- Houses the reduction gears between a small motor and the sweeping side brush of a floor robot.
- Datum: motor shaft and motor face; z toward the gears, x and y seen from the gear side.
- Motor: 24.4 diameter, boss 6.4, two M2.5 threads 17 apart.
- Two gears turn on 2 mm pins, 14 long, at (-11.0, 11.0) and (-20.0, -4.6). The output gear is at (-12.6, -24.9), with a 4.2 journal that ends at z = 4.5; its other end runs in the lid.
- Gear levels: 1.9 to 4.6, 4.9 to 8.2 and 8.5 to 12.5; tip diameters 25.6, 29.5 and 34.6.
- The lid closes the box at z = 12.8. Its three ears, 7.6 across, reach down to z = 10.8 at (-11.0, 28.0), (-37.8, 1.9) and (8.9, -24.9).
- Screws: 2.2 thread-forming, 6.5 long, three for the lid and three into the chassis posts.
- Chassis posts end at z = 1.6, at (5.4, -41.9), (-40.6, -11.9) and (-27.6, 23.1).
- Output: 140 rpm, up to 0.17 N m when hair jams the brush.
- One per robot, 60,000 a year; dusty surroundings.

The jam torque puts 0.17 / 0.0168 = 10 N on the last mesh, which is small. What matters is that the centres stay put, so the case is injection moulded in PA6-GF30.

Round each gear I draw a lobe with a wall of 1.5 to 1.9 mm, 0.6 to 0.8 mm clear of the teeth, or 0.4 mm where the rounded corner at the floor passes the first gear. The lobes merge into one tub, open toward the lid, so the mould needs no slides.

The pins press into blind holes of 1.98 mm. The first is 5.3 mm deep and runs on into a small post on the motor's side, since the first gear sits almost on the floor. The second stands in a raised boss, 3.9 mm deep. The two gears on pins run against narrow lands of 3.6 mm, which keeps friction low.

The output journal turns directly in a 4.4 mm bore in the plastic, enough for 140 rpm. Three flat ears, level with the floor, reach out to the chassis posts.

CAD program (CadQuery, mm):

```python
"""Brush gear case."""

import math
import cadquery as cq

THIN = 1.6
THIN_COVE = THIN / 2
DRAFT, FINE = 1, 0.6  # degrees: usual, and on tall walls
PILOT = 1.7
CLEAR = 2.4
CASE_DEPTH = 12.8
PIN_D = 2
PIN_SEAT = PIN_D - 0.02
PIN_Z = 0.8
LEVELS = [(1.9, 4.6), (4.9, 8.2), (8.5, 12.5)]
STAGES = [(0.5, 12, 50), (0.6, 12, 48), (0.8, 12, 42)]  # module, pinion, wheel: 58.3 to 1 in all
SHIFT = 0.3
MOTOR_LOBE = 13
EAR_D = 7.6
EAR_SINK = 2
LAND_D = 3.6
LAND_H = 0.6
BRUSH = (-88, 99)
BRUSH_MOUNTS = [(-70, 116), (-116, 86), (-103, 51)]


def polar(radius, bearing, centre=(0, 0)):
    return centre[0] + radius * math.cos(math.radians(bearing)), centre[1] + radius * math.sin(math.radians(bearing))


def bearing_of(a, b):
    return math.degrees(math.atan2(b[1] - a[1], b[0] - a[0]))


def post(at, d, z0, z1, draft=DRAFT):
    high = abs(z1 - z0)
    end = d / 2 - high * math.tan(math.radians(draft))
    return cq.Workplane(obj=cq.Solid.makeCone(d / 2, end, high, cq.Vector(*at, z0), cq.Vector(0, 0, z1 - z0)))


def rod(at, d, z0, z1):
    return cq.Workplane("XY", origin=(*at, z0)).circle(d / 2).extrude(z1 - z0)


def seat(at, z0, z1, d, draft=0):
    """A bore from z0, with its lead-in."""
    profile = [(0, z0), (d / 2 + 0.3, z0), (d / 2, z0 + math.copysign(0.5, z1 - z0)),
               (d / 2 - abs(z1 - z0) * math.tan(math.radians(draft)), z1), (0, z1)]
    return cq.Workplane("XZ").polyline(profile).close().revolve(360, (0, 0, 0), (0, 1, 0)).translate((*at, 0))


def pilot(at, z0, z1, d=PILOT):
    """The hole in which a screw forms its thread."""
    return seat(at, z0, z1, d + 0.06, FINE)


def centres(stage):
    return stage[0] * (stage[1] + stage[2]) / 2


# axes from motor to output
motor = (0, 0)
first = polar(centres(STAGES[0]), 135)
second = polar(centres(STAGES[1]), 240, first)
out = polar(centres(STAGES[2]), 290, second)
axes = [motor, first, second, out]

# The case's outer radius round each axis.
lobes = [MOTOR_LOBE] + [m * (teeth / 2 + 0.9 - SHIFT) + 0.7 + THIN for m, _, teeth in STAGES]
rounds = list(zip(axes, lobes))

# ears: (axis, bearing) of the lid's screws
ears = [polar(lobes[k] + 1.9, bearing, axes[k]) for k, bearing in [(1, 90), (2, 160), (3, 0)]]
motor_screws = [polar(17 / 2, bearing_of(motor, first) + turn) for turn in (-90, 90)]

BRUSH_MOTOR = (BRUSH[0] - out[0], BRUSH[1] + out[1])
BRUSH_EARS = [(x - BRUSH_MOTOR[0], BRUSH_MOTOR[1] - y) for x, y in BRUSH_MOUNTS]


def mount_ear(at):
    """A flat ear on the case's floor, from the nearest lobe."""
    axis = min(rounds, key=lambda lobe: math.dist(lobe[0], at) - lobe[1])[0]
    x0, x1 = -3.6, math.dist(axis, at) - 9
    shape = cq.Sketch().rect(x1 - x0, 7.2).vertices().fillet(3.5)
    return (
        cq.Workplane("XY", origin=((x0 + x1) / 2, 0, 0))
        .placeSketch(shape)
        .extrude(THIN, taper=DRAFT)
        .cut(rod((0, 0), CLEAR, 0, THIN))
        .rotate((0, 0, 0), (0, 0, 1), bearing_of(at, axis))
        .translate((*at, 0))
    )


# The tub: a lobe round each gear, ears for the lid, seats for the motor and the pins.
case = post(motor, 2 * MOTOR_LOBE + 0.4, 0, CASE_DEPTH)
for at, r in rounds[1:]:
    case = case.union(post(at, 2 * r + 0.4, 0, CASE_DEPTH))
for at in ears:
    case = case.union(post(at, EAR_D - 2, 0, CASE_DEPTH - EAR_SINK))

for at, r in rounds:
    case = case.cut(post(at, 2 * (r - THIN + 0.1), CASE_DEPTH, THIN).faces("<Z").edges().fillet(THIN_COVE))
for at in motor_screws:
    case = case.cut(post(at, 5.4, THIN, THIN + 1, -DRAFT))
for at in ears:
    case = case.cut(post(at, EAR_D + 0.2, CASE_DEPTH - EAR_SINK, CASE_DEPTH, -DRAFT))

# the second gear's post, with a fillet round its root
land_z = LEVELS[1][0] - 0.2
case = (
    case.union(post(second, 5.2, 1, land_z - LAND_H))
    .edges(cq.selectors.NearestToPointSelector((*second, THIN)))
    .fillet(THIN_COVE)
    .union(rod(second, LAND_D, land_z - LAND_H, land_z))
)

# The z at which the first gear's pin starts; here it is the bottom of its blind seat.
foot = -3.5
case = case.union(rod(first, LAND_D, 1, LEVELS[0][0] - 0.1)).union(post(first, 4.6, 0.5, foot - 1.1))

case = case.cut(rod(motor, 6.4 + 0.1, 0, THIN))
for at in motor_screws:
    case = case.cut(rod(at, 2.7, 0, THIN))
for at in ears:
    case = case.cut(pilot(at, CASE_DEPTH - EAR_SINK, 1.5))
case = case.cut(seat(first, LEVELS[0][0] - 0.1, foot, PIN_SEAT)).cut(seat(second, land_z, PIN_Z, PIN_SEAT))

case = case.union(post(out, 7.8, 1, LEVELS[2][0] - 0.2))
for at in BRUSH_EARS:
    case = case.union(mount_ear(at))
case = case.cut(seat(out, LEVELS[2][0] - 0.2, THIN, 4.4))

result = case
```
